Two small lifts on a furnace's lid raise a heat shield inside by a rod through a bellows. Each needs a floor that closes its port and carries its drive. The origin is the rod's axis; x points away from the furnace.

- Below: a stainless steel port tube, 130/110, welded on
- Above: a bellows, 150/110, welded on; the 40 mm rod passes through
- Motor with screw at x 108, y -112: foot 80 square, M6 on 66 x 66, from above
- Guide upright: foot from x -10 to 175 and y -190 to -165, with a rib at x 160 to 175 that runs on to y -94, and two M10 threads at x 90 and 150, y -177; screwed from below
- Rated screw thrust 5 kN
- Vacuum within tube and bellows, air outside
- Rod and guide must be parallel
- 60 a year

The screw pushes 156 mm beside the rod, and the upright takes the tipping. Between them this plate bends with 5 × 0.156 = 0.78 kN m.

I cut it by plasma from 316L plate, which welds to tube and bellows without risk to the vacuum. At 35 thick and about 228 wide between rod and screw, it sees 17 MPa; the thickness is for stiffness and thread depth. The outline just surrounds bellows, motor and upright, with a radius of 80 round the bellows.

Welding the port on pulls the plate, so top face and holes are machined afterwards. That keeps the upright parallel to the rod.

The bore is 60, which leaves 10 mm round the rod. The motor's M6 threads stop at 20 deep. Counterbores of 18 x 18 sink the upright's screw heads into the underside.

CAD program (OpenSCAD, mm):

```openscad
// Shield lift base.

$fn = 180;
eps = 0.01;

CENTRE = [[0, 0]];
CLEAR_10 = 11;  // ISO 273, medium

LIFT_BASE = 7895;
LIFT_FLOOR = 7930;
LIFT_FACE = -165;
SHIELD_SCREW = [108, -112];

// The corners of a rectangle u by v; the two ends of a line if u or v is 0.
function grid(u, v, about = [0, 0]) = [
    for (i = u == 0 ? [0] : [-1, 1], j = v == 0 ? [0] : [-1, 1])
        about + [i * u / 2, j * v / 2]
];

LIFT_FOOT_HOLES = grid(60, 0, [120, LIFT_FACE - 12]);

function unit(v) = v / norm(v);
function xy(p) = [p[0], p[1]];

// The arc of radius r at corner b, on the way from a to c.
function arc(a, b, c, r) =
    let (
        u = unit(a - b),
        w = unit(c - b),
        half = acos(u * w) / 2,
        centre = b + unit(u + w) * r / sin(half),
        from = b + u * r / tan(half) - centre,
        start = atan2(from[1], from[0]),
        sweep = 180 - 2 * half,
        n = ceil($fn * sweep / 360)
    )
    [for (k = [0 : n]) centre + r * [cos(start + sweep * k / n), sin(start + sweep * k / n)]];

// A convex outline, counterclockwise; the third number at a corner is its radius.
module outline(points) {
    n = len(points);
    polygon([
        for (i = [0 : n - 1])
            each arc(xy(points[(i + n - 1) % n]), xy(points[i]), xy(points[(i + 1) % n]), points[i][2])
    ]);
}

module prism(points, lo, hi) {
    translate([0, 0, lo])
        linear_extrude(hi - lo)
            outline(points);
}

module holes(d, lo, hi, places = CENTRE) {
    for (place = places)
        translate([place[0], place[1], lo])
            cylinder(d = d, h = hi - lo);
}

top = LIFT_FLOOR - LIFT_BASE;

difference() {
    prism([
        [-82, 82, 80],
        [-82, -70, 30],
        [-10, LIFT_FACE - 25, 5],
        [175, LIFT_FACE - 25, 5],
        [175, -60, 20],
        [82, 82, 80]
    ], 0, top);
    holes(60, -eps, top + eps);
    holes(CLEAR_10, -eps, top + eps, LIFT_FOOT_HOLES);
    holes(18, -eps, 18, LIFT_FOOT_HOLES);
    holes(6, top - 20, top + eps, grid(66, 66, SHIELD_SCREW));
}
```
